- Closes the underside of a four-rotor drone, cools its electronics and ties its two wings together.
- Datum: rotors' midpoint, z from the ground, nose toward -y.
- Body rim at z 19, from y -38.2 to 66.3; half width 22.3 mm in front, 21.3 at y -33, 18.2 at the rear, straight between. Bosses 3.6 mm for 1.7 x 6 screws: tips z 20 at (±12.5, -30.5) and (±9, 56); wing spars, tips z 13.6 at (±38, 0).
- Rotor ducts, radius 40 at (±66.5, ±48.5), stay open; front right and rear left turn anticlockwise and need a mark.
- Feet at z 0 give 0.52 mm a newton and may carry 10 N each.
- It carries: a video board 24 x 26 mm with a 2 mm can beneath, holes (9.5, -2), (-9.5, -22) for 1.7 x 5 screws; a camera looking down at (0, 10), barrel 7 mm, body 8.5 square; a 7 mm button at (0, 46); a 3 mm foam pad at (-10.5, 40), which touches a board at z 23 and takes that board's pressure sensor 1 mm deep.
- 100,000 a year.

The wings pull on this cover through their spars, so the floor runs out under them in two fins and is screwed to each spar. The fins' edges follow the ducts and lean back toward the floor, out of the airflow.

Feet alone would overload the wings in a hard landing. I let the four body screws' wells reach down to z 4.8: they touch the ground at 4.8 / 0.52 = 9 N a foot, under the 10 allowed.

I choose injection-moulded ABS with 1 mm walls and the floor at z 11. Wells, posts, camera seat and button collar all stand along the draw. Two walls beside the camera's square body set its roll. The cooling slots are 1.3 mm wide; those in the walls run up from the floor, so the leaning walls let them form without slides. Four slots in each fin face the rear rotors' wash. Small raised dots mark the two anticlockwise ducts.

The model, in CadQuery:

```python
"""Belly cover."""

from math import acos, asin, cos, degrees, radians, sin, tan
import cadquery as cq

WALL, THICK_WALL = 1, 1.2
DRAFT = 0.6
PILOT, CLEAR, HEAD_ROOM, BOSS, LEAD_IN = 1.35, 1.9, 3.6, 3.6, 0.3
PLAY = 0.1  # a side, where a piece drops into a moulded seat
ROTOR_X, ROTOR_Y = 66.5, 48.5
ROTORS = {"front left": (1, -1, -1, 8), "front right": (-1, -1, 1, 33), "rear right": (-1, 1, -1, 19), "rear left": (1, 1, 1, -8)}
RING_LOW = 19
RING_TOP = 32
RING_BORE = [(40, RING_LOW), (40.9, 24), (43.9, 29.2), (46.6, RING_TOP)]
LEAD_ANGLE = 139
KEEL = RING_LOW
BELLY = 11
NOSE, TAIL = -74.5, 66.4
HULL = [(NOSE - 2, 22.6, 21.8), (-39, 22.6, 21.8), (-33, 21.4, 18.9), (TAIL + 6, 18.1, 15)]
BULKHEAD = -38.2  # between the nose and the board's room
BELLY_SCREWS = [(s * x, y) for x, y in ((12.5, -30.5), (9, 56)) for s in (1, -1)]
BUMPER_Z = 4.8  # their wells reach down so far: in a hard landing they meet the ground at 9 N a foot, before wings and spokes yield
BELLY_TAPER, BELLY_FRONT, BELLY_REAR = 3, -36.5, 62
FIN_Y, FIN_X, FIN_FOOT = 31, 59.5, 46  # the belly's fins under the webs: half length, reach at the rim and at the floor
SPAR_X = 38
SPAR_SEAT = 12.6
SPAR_SCREWS = [(SPAR_X, 0), (-SPAR_X, 0)]
VENT_W, VENT_PITCH, LOUVRE_TOP = 1.3, 3, 17  # the belly's cooling slots
VENT_ROWS = [(-29, 8, 13), (20, 6, 18)]  # in the floor, under the video module and behind the motors' power transistors: first y, number, length
END_LOUVRES, FIN_LOUVRES = 4, (-10, -5, 5, 10)  # in the front and rear walls; in the rear rotors' wash, as angles from the spoke
HAND_DOT, HAND_DOT_AT = (1.6, 0.3), (33, 14)  # raised on the floor beside each anticlockwise duct: width and height; distance from the middle in x and y
LENS_D = 7
LENS_L = 3.6
SENSOR = 8.5
JAW_W, JAW_GRIP, JAW_PLAY = 7, 2.2, 0.05  # two walls beside the module's square body set its roll
BOARD_T, BOARD_Z = 1, 24  # the flight board hangs under the deck with its parts down
BUTTON_AT = (0, 46)
BUTTON_D = 7
BUTTON_COLLAR = 1
BAROMETER_AT, FOAM = (-10.5, 40), (6, 6, 3)  # the belly holds the foam's dry face against the board, and the sensor presses it in by a third
VIDEO_Z = 16.4
VIDEO_SCREWS = [(9.5, -2), (-9.5, -22)]
BELLY_CAMERA = (0, 10)
BOARD_FACE = BOARD_Z - BOARD_T
FOAM_Z = BOARD_FACE - FOAM[2]


def post(d, tip, root, draft=DRAFT):
    """A round boss or core, d across at the height tip and growing toward the height root."""
    height = abs(root - tip)
    start, up = cq.Vector(0, 0, tip), cq.Vector(0, 0, 1 if root > tip else -1)
    if not draft:
        return cq.Solid.makeCylinder(d / 2, height, start, up)
    return cq.Solid.makeCone(d / 2, d / 2 + height * tan(radians(draft)), height, start, up)


def bore(d, mouth, floor):
    """A round hole with a lead-in at the height mouth."""
    r, lead = d / 2, LEAD_IN if floor > mouth else -LEAD_IN
    section = [(0, mouth), (r + LEAD_IN, mouth), (r, mouth + lead), (r, floor), (0, floor)]
    return cq.Workplane("XZ").polyline(section).close().revolve(360, (0, 0, 0), (0, 1, 0)).val()


def rib(x0, x1, y0, y1, tip, root, draft=DRAFT, corner=0):
    """A rib or pocket with these sides at the height tip, growing toward the height root."""
    sections = []
    for z, grow in ((tip, 0), (root, abs(root - tip) * tan(radians(draft)))):
        section = cq.Sketch().rect(abs(x1 - x0) + 2 * grow, abs(y1 - y0) + 2 * grow)
        if corner:
            section = section.vertices().fillet(corner + grow)
        sections.append(section.moved(cq.Location((0, 0, z))))
    middle = ((x0 + x1) / 2, (y0 + y1) / 2, 0)
    return cq.Workplane("XY", origin=middle).placeSketch(*sections).loft(ruled=True).val()


def camera_jaws():
    """Two walls that stand on z = 0, where the lens's front lies, and take the module's square body between them."""
    inner, top = SENSOR / 2 + JAW_PLAY, LENS_L + JAW_GRIP
    return (
        cq.Workplane("XZ")
        .polyline([(inner - JAW_PLAY, 0), (inner + THICK_WALL + 0.15, 0), (inner + THICK_WALL + 0.05, top), (inner + LEAD_IN, top), (inner, top - 2 * LEAD_IN)])
        .close()
        .extrude(JAW_W, both=True)
        .mirror("YZ", union=True)
        .intersect(cq.Workplane(obj=rib(-SENSOR, SENSOR, -JAW_W / 2, JAW_W / 2, top, 0)))
        .val()
    )


def pedestal(x0, x1, y0, y1, tip, root):
    """A hollow post whose rim carries a foam pad."""
    return rib(x0, x1, y0, y1, tip, root, corner=0.8).cut(rib(x0 + WALL, x1 - WALL, y0 + WALL, y1 - WALL, tip, root, -DRAFT))


def polar(r, angle):
    return r * cos(radians(angle)), r * sin(radians(angle))


def half_width(y):
    """Of the body, at the seam."""
    a, b = next((a, b) for a, b in zip(HULL, HULL[1:]) if y <= b[0] or b is HULL[-1])
    return a[1] + (b[1] - a[1]) * (y - a[0]) / (b[0] - a[0])


def ring_place(side, end):
    """The middle of a ring, with +x along the spoke that carries the leads."""
    x, y = polar(1, LEAD_ANGLE)
    return cq.Location(cq.Plane((side * ROTOR_X, end * ROTOR_Y, 0), (side * x, -end * y, 0), (0, 0, 1)))


def belly_outline(z, inset):
    """Half the body's plan with a fin under the web; the fin follows the rings' throats."""
    down = (KEEL - z) / (KEEL - BELLY)
    back = BELLY_TAPER * down + 1.07 * inset
    r, y, x = RING_BORE[0][0] + 0.2 + back, FIN_Y - 1.5 * down - inset, FIN_X + (FIN_FOOT - FIN_X) * down - 2 * inset
    front, rear = BULKHEAD + (BELLY_FRONT - BULKHEAD) * down + inset, TAIL - 0.1 + (BELLY_REAR - TAIL) * down - 1.15 * inset
    angles = (180 - degrees(asin((ROTOR_Y - y) / r)), 130, degrees(acos((x - ROTOR_X) / r)))
    throat = [(ROTOR_X + dx, -ROTOR_Y + dy) for dx, dy in (polar(r, a) for a in angles)]
    rear_throat = [(px, -py) for px, py in throat]
    return (
        cq.Workplane("XY", origin=(0, 0, z))
        .moveTo(0, front)
        .lineTo(half_width(front) - 0.1 - back, front)
        .lineTo(half_width(-y) - 0.1 - back, -y)
        .lineTo(*throat[0])
        .threePointArc(throat[1], throat[2])
        .lineTo(*rear_throat[2])
        .threePointArc(rear_throat[1], rear_throat[0])
        .lineTo(half_width(y) - 0.1 - back, y)
        .lineTo(half_width(rear) - 0.1 - back, rear)
        .lineTo(0, rear)
        .close()
        .val()
    )


def belly_body(inset=0):
    """The belly cover as one solid; with an inset, the room inside it."""
    half = cq.Solid.makeLoft([belly_outline(KEEL, inset), belly_outline(BELLY + inset, inset)], True)
    return cq.Workplane(obj=half).mirror("YZ", union=True)


def louvres():
    """Cooling slots that run from the floor up the belly's leaning walls."""
    xs, half = [VENT_PITCH * (k - (END_LOUVRES - 1) / 2) for k in range(END_LOUVRES)], VENT_W / 2
    ends = [rib(x - half, x + half, y0, y1, LOUVRE_TOP, BELLY - 1, 1) for x in xs for y0, y1 in ((BULKHEAD - 1, BELLY_FRONT + 2.5), (BELLY_REAR - 2.5, TAIL + 1))]
    throat = rib(RING_BORE[0][0] - 1, RING_BORE[0][0] + BELLY_TAPER + 2.5, -half, half, LOUVRE_TOP, BELLY - 1, 1)
    fins = [throat.moved(ring_place(side, 1) * cq.Location((0, 0, 0), (0, 0, 1), angle)) for side in (1, -1) for angle in FIN_LOUVRES]
    return cq.Workplane("XY").newObject(ends + fins)


def at(places, shape):
    """Copies of a shape at these points of the plan."""
    return cq.Workplane("XY").pushPoints(places).eachpoint(lambda place: shape.moved(place))


def make_belly_cover():
    floor = BELLY + WALL
    cover = belly_body().cut(belly_body(WALL))
    cover = cover.union(at(BELLY_SCREWS, post(HEAD_ROOM + 2.4, BUMPER_Z, floor - 0.5)))
    for places, seat, rim in ((BELLY_SCREWS, KEEL, 0.7), (SPAR_SCREWS, SPAR_SEAT, 1.3)):  # screw wells, whose rims take the frame's bosses
        cover = (
            cover.union(at(places, post(HEAD_ROOM + 2.3, seat + WALL + rim, floor - 0.5)))
            .cut(at(places, post(HEAD_ROOM, seat, BUMPER_Z)))
            .cut(at(places, bore(BOSS + 0.2, seat + WALL + rim, seat + WALL)))
            .cut(at(places, post(CLEAR, seat, seat + WALL, 0)))
        )
    cover = (
        cover.union(at(VIDEO_SCREWS, post(BOSS, VIDEO_Z, floor)))
        .cut(at(VIDEO_SCREWS, bore(PILOT, VIDEO_Z, floor - 0.1)))
    )
    cover = (
        cover.union(at([BELLY_CAMERA], post(LENS_D + 2.3, floor + 2.8, floor)))
        .union(at([BELLY_CAMERA], camera_jaws().moved(cq.Location((0, 0, floor)))))
        .cut(at([BELLY_CAMERA], bore(LENS_D + 2 * PLAY, floor + 2.8, floor)))
        .cut(at([BELLY_CAMERA], post(LENS_D - 3, floor, BELLY, 35)))
    )
    cover = (
        cover.union(at([BUTTON_AT], post(BUTTON_D + 2.3, floor + BUTTON_COLLAR, floor)))
        .cut(at([BUTTON_AT], bore(BUTTON_D + 0.3, floor + BUTTON_COLLAR, BELLY)))
    )
    cover = cover.union(at([BAROMETER_AT], pedestal(-FOAM[0] / 2, FOAM[0] / 2, -FOAM[1] / 2, FOAM[1] / 2, FOAM_Z, floor)))
    dots = [(side * HAND_DOT_AT[0], end * HAND_DOT_AT[1]) for side, end, spin, _ in ROTORS.values() if spin > 0]
    cover = cover.union(at(dots, post(HAND_DOT[0], BELLY - HAND_DOT[1], BELLY, 30)))
    for first, number, length in VENT_ROWS:
        vents = (
            cq.Workplane("XY", origin=(0, 0, BELLY))
            .pushPoints([(0, first + VENT_PITCH * k) for k in range(number)])
            .slot2D(length, VENT_W)
            .extrude(WALL)
        )
        cover = cover.cut(vents)
    return cover.cut(louvres())


result = make_belly_cover()
```
